Please design the sliding leg of a height-adjustable forearm crutch. Take its upper, buried end as datum.

- It slides in a main tube of 19.6 mm bore. Bearings at that tube's mouth and at the datum steady it.
- A 7.5 mm sprung button stands out through its rear wall 45 mm below the datum and carries 1,110 N lengthwise. The button's spring needs a 16 mm bore.
- At the tallest setting the button sits 55.4 mm above the main tube's mouth, and the mouth is 392.1 mm above the floor.
- The tip's sole and an end plug take up 13.5 mm below the leg.
- Plugs enter both ends. Each has a barb 1.8 mm wide and 0.5 mm proud, which snaps into the rear wall 5 mm from the tube's end.
- The foot takes standard tips for 19 mm tube.

Bending reaches 55.5 N·m at the mouth. It is used in rain and road salt. We need 60,000 a year.

The tips fix the outside at 19 mm and the spring fixes the bore at 16 mm, so the wall is 1.5 mm. In 6061-T6 aluminium that gives 166 MPa in bending and 13 MPa in compression at the mouth, against a yield of 240 MPa. Steel would be heavier and would rust.

The length follows from the tallest setting: 392.1 − 13.5 + 55.4 + 45 = 479 mm. That leaves 100.4 mm inside the main tube.

The button's hole is 7.8 mm, for 0.3 mm of play, and goes through the rear wall only. The button bears on it at 1,110 / (7.5 × 1.5) = 99 MPa. The hole lies between the two bearings, where the bending has fallen to less than half. A 3.5 mm hole 5 mm from each end takes the plugs' barbs, on the same side, so one drilling jig serves all three.

The tube is sawn from stock, drilled, deburred and anodised black. With 0.6 mm of play in the main tube it slides freely.

CAD program (FreeCAD, mm):

```python
"""Leg tube, drawn upside down: z runs from its upper, buried end to the foot."""

import FreeCAD as App
import Part
from FreeCAD import Vector

INNER_D = 19
INNER_WALL = 1.5
INNER_BORE = INNER_D - 2 * INNER_WALL
LEG_L = 479
HOLE_D = 7.8
LEG_BUTTON = 45
PIP_HOLE, PIP_IN = 3.5, 5  # holes for the snaps, from a tube's end


def side_hole(z, d):
    """A cutter from the tube's axis out through its -X wall."""
    return Part.makeCylinder(d / 2, INNER_D, Vector(0, 0, z), Vector(-1, 0, 0))


def inner_tube(length, button):
    """Its origin is the buried end."""
    tube = Part.makeCylinder(INNER_D / 2, length).cut(Part.makeCylinder(INNER_BORE / 2, length))
    for z, d in (button, HOLE_D), (PIP_IN, PIP_HOLE):
        tube = tube.cut(side_hole(z, d))
    return tube


tube = inner_tube(LEG_L, LEG_BUTTON)
tube = tube.cut(side_hole(LEG_L - PIP_IN, PIP_HOLE))  # for the foot plug's barb

result = tube
Part.show(result)
```
